Carry one rotor drive of a toy quadcopter out from its body. Datum: rotor axis on the ground, +x to the body.
- Two bushes, 3.5 x 2.5 mm, on the axis: top face at z = 23.85, bottom face at 11.85.
- Motor, 7 x 16.5 mm, at x = 6.855, pushed up to z = 22.8; it gets warm. Gear centres matter.
- Wheel 11.4 mm across above z = 23.9; 3.5 mm pinion on the motor.
- Guard ring: two bosses at z = 23.7, 8.5 mm out at ±120°, with 1.4 x 4 screws from below; a collar of 5.9 mm bore, open below with hooks 5 mm apart, which drops over the arm beside the pod and slides inward to x = 45.4.
- Body: clamps a 5.8 mm round at z = 17.2, x = 49.5 to 61.9; screws at x = 53.5, y = ±5.
- A separate cover, glued to the arm by tongues on its edges from x = 23.5 to 60.5, closes the underside and the lead channel; its screws are at x = 7.2, y = ±6.1, from z = 8.5.

Load: 2 N up or down, 54 mm outboard. Make 400,000 a year.

Bending governs the arm and the gear centres govern the pod. In PA6 I can mould both in one piece.

The arm is the upper half of a 5.8 mm tube with 0.8 mm walls; the cover makes the other half. Glued shut, it has a section modulus of 13.9 mm³, so 2 N on a lever of 104 mm gives 15 MPa at the clamp. The glue is needed: loose, the two halves would bend singly, at 42 MPa. Beside the pod the tube narrows to 4.7 mm to let the collar's hooks pass; with the shorter lever of 66.5 mm the stress there is 16 MPa, if the seam is glued there too. The cover's tongues stop short of the neck, and loose it could see some 40 MPa: the glue must run on along the edges to the pod. Wings beside the root take the body's screws and the twist. A bead at x = 45.5 stops the collar.

The motor touches only a 2.8 mm long seat of 6.9 mm bore under its shoulder. The grip holds it when warmth and damp widen the nylon. The seat's axis lies 0.05 mm toward the rotor: the wall there is stiff and the one opposite springs, so the pressed-in motor stands at the right gear centres.

The bushes sit against shoulders, held by six crush ribs. An open cup surrounds the gears, and webs tie the two ring lugs to the rotor's tube. The mould halves meet through windows in the pod's sides, so no slide is needed.

The model, in build123d:

```python
"""Arm."""

import functools
import math
from build123d import *

ROTOR_PITCH = 111
DIAGONAL = ROTOR_PITCH / math.sqrt(2)
DRAFT = 1
LEAN = math.tan(math.radians(DRAFT))
PIN_DRAFT = 0.7  # of core pins
PIN_LEAN = math.tan(math.radians(PIN_DRAFT))
PLAY = 0.1
LEAD_IN = 0.3
UP = (Align.CENTER, Align.CENTER, Align.MIN)
SCREW_D = 1.4
SCREW_L = 4
PILOT_D, CLEAR_D, TIP_ROOM, BOSS_D = 1.15, 1.6, 0.6, 3.4
SPOKE_ANGLES = (120, 240)
EYE_R = 8.5
COLLAR_END = 45.4
MODULE = 0.3
GEAR_TEETH = 36
PINION_TEETH = 9
SHIFT = 0.35
MOTOR_X = MODULE * ((GEAR_TEETH + PINION_TEETH) / 2 + SHIFT)
MOTOR_D = 7
BUSH_D = 3.5
BUSH_L = 2.5
BUSH_PROUD = 0.15
BUSH_GRIP = 0.09
BUSH_RIBS = 6
BUSH_RIB_W = 0.6
POD_WALL = 0.8
CUP_Z, CUP_FLOOR_Z, CUP_TOP, CUP_R = 22.8, 23.7, 26.3, 6.7
GUARD_R, PINION_HOLE_D = 3.35, 4.2
HOLDER_R, HOLDER_Z, MOTOR_GRIP, MOTOR_SEAT_L = 4.45, 8.5, 0.1, 2.8
TUBE_R, TUBE_Z, TUBE_BORE, TUBE_WEB_W = 2.5, 12, 2.9, 2.4
EAR_X, EAR_Y, EAR_TOP, EAR_FOOT_Z = 7.2, 6.1, 12.6, 7.3
WINDOW_W = 2.8  # runs out at the pod's top
SLIT_AT, SLIT_D, SLIT_Z = (3.8, 2.8), 1.6, 18.8
GUSSET_X, GUSSET_T = 13.8, 1.2
ARM_Z, ARM_D, ARM_END = 17.2, 5.8, 61.9
ARM_ROWS = ((9, 4.7), (12.5, 4.7), (24, ARM_D), (ARM_END, ARM_D))  # x, diameter
LUG_D, LUG_Z, LUG_SEAT_Z, LUG_BORE, LUG_WEB_W = 4.2, 20.8, 22.6, 2.9, (1, 2.6)  # the screw is sunk in the lug from below
STOP_H, STOP_T = 0.7, 0.9  # bead behind the ring's collar
ROOT_R, WING_Y, WING_D, WING_T = 25, 5, 3.6, 0.7  # a screw on each side of the arm's root passes through frame, arm and cover
ROOT_X = DIAGONAL - ROOT_R
DUCT_X, DUCT_W = ARM_ROWS[1]
MOTOR_SEAT_X = MOTOR_X - MOTOR_GRIP / 2


def polar(radius, angle):
    return radius * math.cos(math.radians(angle)), radius * math.sin(math.radians(angle))


def both_sides(half):
    """An outline that is symmetric about x = 0, from its right half."""
    return [*half, *((-x, y) for x, y in reversed(half) if x)]


def outline(points, plane=Plane.XY, radius=0):
    with BuildSketch(plane) as sketch:
        with BuildLine():
            Polyline(*points, close=True)
        make_face()
        if radius:
            fillet(sketch.vertices(), radius)
    return sketch.sketch


def level(z):
    return Plane.XY.offset(z)


def post(at, diameter, start, end):
    """A drafted round post that has this diameter at its free end."""
    with BuildPart() as part:
        with BuildSketch(level(end)):
            with Locations(at):
                Circle(diameter / 2)
        extrude(amount=start - end, taper=-DRAFT)
    return part.part


def pilot(at, mouth, depth):
    """The cored hole of a thread-forming screw, with a lead-in; a negative depth runs down."""
    lead = math.copysign(LEAD_IN / 2, depth)
    with BuildPart() as part:
        revolve(outline([(0, mouth), (SCREW_D / 2, mouth), (PILOT_D / 2, mouth + lead), (PILOT_D / 2 - abs(depth) * PIN_LEAN, mouth + depth), (0, mouth + depth)], Plane.XZ), Axis.Z)
    return part.part.moved(Location(at))


def pilot_depth(clamped, length=SCREW_L):
    return length - clamped + TIP_ROOM


UPPER_BUSH_Z, LOWER_BUSH_Z = CUP_FLOOR_Z + BUSH_PROUD - BUSH_L, TUBE_Z - BUSH_PROUD
POD_SPLIT_X = EAR_X - BOSS_D / 2  # outboard of this the motor's holder narrows downward, inboard upward
EARS = [(EAR_X, side * EAR_Y) for side in (-1, 1)]
WINGS = [(ROOT_X, side * WING_Y) for side in (-1, 1)]


def ear_plan(z):
    with BuildSketch(level(z)) as sketch:
        with Locations((EAR_X, 0)):
            SlotCenterToCenter(2 * EAR_Y, BOSS_D, rotation=90)
    return sketch.sketch


def half_tube(side, inset, start, end):
    """The upper (1) or lower (-1) half of the round arm, from x = start to end; with an inset, its hollow."""
    rows = [(start, ARM_ROWS[0][1]), *ARM_ROWS[1:-1], (end, ARM_D)]
    with BuildPart() as tube:
        section = outline([(start, 0), *((x, d / 2 - inset) for x, d in rows), (end, 0)], level(ARM_Z))
        revolve(section, Axis((0, 0, ARM_Z), (side, 0, 0)), 180)
    return tube.part


def wing_plan(z, grow=0):
    """Across the arm's root, round its two screws."""
    with BuildSketch(level(z)) as sketch:
        with Locations((ROOT_X, 0)):
            SlotCenterToCenter(2 * WING_Y, WING_D + 2 * grow, rotation=90)
    return sketch.sketch


def lug_bores():
    """The holes of the spokes' screws, counterbored from below."""
    with BuildPart() as bores:
        with Locations(*((*polar(EYE_R, angle), LUG_Z) for angle in SPOKE_ANGLES)):
            Cylinder(LUG_BORE / 2, LUG_SEAT_Z - LUG_Z, align=UP)
            Cylinder(CLEAR_D / 2, CUP_FLOOR_Z - LUG_Z, align=UP)
    return bores.part


def duct_notch():
    """The gap in the pod under the arm, which the cover's cable duct fills."""
    half = DUCT_W / 2 + PLAY
    with BuildPart() as notch:
        section = both_sides([(half + (ARM_Z - HOLDER_Z) * LEAN, HOLDER_Z), (half, ARM_Z)])
        extrude(outline(section, Plane.YZ.offset(MOTOR_X)), DUCT_X - MOTOR_X, dir=(1, 0, 0))
    return notch.part


def motor_bore():
    """Clear of the motor up to a short straight seat that grips it under its shoulder: the inner wall springs, and presses it on the stiff wall by the rotor's tube."""
    seat_r, seat_z = (MOTOR_D - MOTOR_GRIP) / 2, CUP_Z - MOTOR_SEAT_L
    clear_r = seat_r + PLAY + PLAY / 2
    mouth_r = clear_r + (seat_z - HOLDER_Z) * PIN_LEAN
    with BuildPart() as bore:
        revolve(outline([(0, HOLDER_Z), (mouth_r, HOLDER_Z), (clear_r, seat_z - LEAD_IN), (seat_r, seat_z), (seat_r, CUP_Z), (0, CUP_Z)], Plane.XZ), Axis.Z)
    return bore.part.moved(Location((MOTOR_SEAT_X, 0)))


def bush_seats():
    """The bore of the rotor's tube: at each end a seat with crush ribs, a lead-in and a shoulder."""
    seat_r, crest_r = (BUSH_D + PLAY / 2) / 2, (BUSH_D - BUSH_GRIP) / 2
    shoulder_z = LOWER_BUSH_Z + BUSH_L
    with BuildPart() as bore:
        revolve(outline([(0, TUBE_Z), (seat_r, TUBE_Z), (seat_r, shoulder_z), (TUBE_BORE / 2, shoulder_z), (TUBE_BORE / 2 - PLAY, UPPER_BUSH_Z),
                         (seat_r, UPPER_BUSH_Z), (seat_r, CUP_FLOOR_Z), (0, CUP_FLOOR_Z)], Plane.XZ), Axis.Z)
        rib = outline([(TUBE_R, TUBE_Z), (seat_r + PLAY, TUBE_Z), (crest_r, TUBE_Z + 2 * LEAD_IN), (crest_r, CUP_FLOOR_Z - 2 * LEAD_IN),
                       (seat_r + PLAY, CUP_FLOOR_Z), (TUBE_R, CUP_FLOOR_Z)], Plane.XZ)
        for k in range(BUSH_RIBS):
            revolve(rib.rotate(Axis.Z, 360 * (k + 0.5) / BUSH_RIBS), Axis.Z, math.degrees(BUSH_RIB_W / crest_r), mode=Mode.SUBTRACT)
    return bore.part


def pod_windows():
    """The slot down each side of the pod, through which the motor shows."""
    flare = (CUP_TOP + 1 - EAR_TOP) * LEAN
    with BuildPart() as windows:
        slot = both_sides([(WINDOW_W / 2, EAR_TOP), (WINDOW_W / 2 + flare, CUP_TOP + 1)])
        extrude(outline([(EAR_X + x, z) for x, z in slot], Plane.XZ), EAR_Y, both=True)
        with Locations((MOTOR_X, 0, HOLDER_Z)):
            Cylinder(GUARD_R + PLAY / 2, CUP_TOP, align=UP, mode=Mode.SUBTRACT)
    return windows.part


def pod_slits():
    return [post((SLIT_AT[0], side * SLIT_AT[1]), SLIT_D, CUP_FLOOR_Z + PLAY, SLIT_Z) for side in (-1, 1)]


@functools.cache
def make_arm():
    motor = (MOTOR_X, 0)
    with BuildPart() as outboard:
        add(post(motor, 2 * HOLDER_R, CUP_Z, HOLDER_Z))
        split(bisect_by=Plane.YZ.offset(POD_SPLIT_X), keep=Keep.BOTTOM)
    with BuildPart() as arm:
        # holder of the motor, with an ear on each side for the cover's screws
        add(post(motor, 2 * HOLDER_R, HOLDER_Z, CUP_FLOOR_Z))
        split(bisect_by=Plane.YZ.offset(POD_SPLIT_X), keep=Keep.TOP)
        with Locations((EAR_X, 0, CUP_Z)):
            Box(BOSS_D, 3 * HOLDER_R, CUP_TOP - CUP_Z, align=(Align.MAX, Align.CENTER, Align.MIN), mode=Mode.SUBTRACT)
        add(outboard.part)
        extrude(ear_plan(HOLDER_Z), EAR_TOP - HOLDER_Z, taper=DRAFT)
        # tube of the rotor shaft
        add(post((0, 0), 2 * TUBE_R, CUP_Z, TUBE_Z))
        with BuildSketch(level(TUBE_Z)):
            Rectangle(MOTOR_X, TUBE_WEB_W, align=(Align.MIN, Align.CENTER))
        extrude(amount=CUP_Z - TUBE_Z, taper=-DRAFT)
        # the arm itself, the bead that the ring's collar stops against, the wings at its root, and its gusset
        add(half_tube(1, 0, ARM_ROWS[0][0], ARM_END))
        stop_x, stop_r = COLLAR_END + PLAY, ARM_D / 2 + STOP_H
        bead = [(stop_x, 0), (stop_x, stop_r - LEAD_IN), (stop_x + LEAD_IN, stop_r), (stop_x + STOP_T, stop_r), (stop_x + STOP_T, 0)]
        revolve(outline(bead, level(ARM_Z)), Axis((0, 0, ARM_Z), (1, 0, 0)), 180)
        extrude(wing_plan(ARM_Z), WING_T)
        gusset_x, gusset_z = MOTOR_X + GUARD_R - LEAD_IN, ARM_Z + DUCT_W / 2 - POD_WALL / 2
        with BuildSketch(level(gusset_z)):
            with Locations((gusset_x, 0)):
                Rectangle(GUSSET_X - gusset_x, GUSSET_T, align=(Align.MIN, Align.CENTER))
        with BuildSketch(level(CUP_TOP - LEAD_IN)):
            with Locations((gusset_x, 0)):
                Rectangle(POD_WALL, GUSSET_T - LEAD_IN, align=(Align.MIN, Align.CENTER))
        loft()
        # open cup round the gear and the pinion, with a lug for each spoke that a web ties to the rotor's tube
        with BuildSketch(level(CUP_Z)):
            Circle(CUP_R)
            with Locations(motor):
                Circle(GUARD_R)
        extrude(amount=CUP_TOP - CUP_Z, taper=DRAFT)
        with BuildSketch(level(CUP_Z)):
            with PolarLocations(EYE_R - LUG_D / 2, 2, SPOKE_ANGLES[0], 2 * (SPOKE_ANGLES[1] - SPOKE_ANGLES[0])):
                SlotCenterToCenter(LUG_D, LUG_D)
        extrude(amount=CUP_FLOOR_Z - CUP_Z)
        with BuildSketch(level(LUG_Z)):
            with PolarLocations(EYE_R, 2, SPOKE_ANGLES[0], 2 * (SPOKE_ANGLES[1] - SPOKE_ANGLES[0])):
                Circle(LUG_D / 2)
                add(outline([(x, way * width / 2) for way in (-1, 1) for x, width in list(zip((TUBE_R - LEAD_IN - EYE_R, 0), LUG_WEB_W))[::-way]]))
        extrude(amount=CUP_Z - LUG_Z)
        with BuildSketch(level(CUP_FLOOR_Z)):
            Circle(CUP_R - POD_WALL + PLAY / 2)
            with Locations(motor):
                Circle(GUARD_R - POD_WALL)
        extrude(amount=CUP_TOP - CUP_FLOOR_Z, mode=Mode.SUBTRACT)
        # seats of the motor and the two bushes, each with a lead-in and a shoulder
        add(motor_bore(), mode=Mode.SUBTRACT)
        with Locations((*motor, CUP_Z)):
            Cylinder(PINION_HOLE_D / 2, CUP_FLOOR_Z - CUP_Z, align=UP, mode=Mode.SUBTRACT)
        add(bush_seats(), mode=Mode.SUBTRACT)
        add([half_tube(1, POD_WALL, MOTOR_X, ARM_END + 1), duct_notch()], mode=Mode.SUBTRACT)
        add([pod_windows(), *pod_slits()], mode=Mode.SUBTRACT)
        add([pilot(ear, HOLDER_Z, pilot_depth(HOLDER_Z - EAR_FOOT_Z)) for ear in EARS], mode=Mode.SUBTRACT)
        add(lug_bores(), mode=Mode.SUBTRACT)
        with Locations(*((*at, ARM_Z + WING_T) for at in WINGS)):
            Hole(CLEAR_D / 2, WING_T)
    return arm.part


result = make_arm()
```
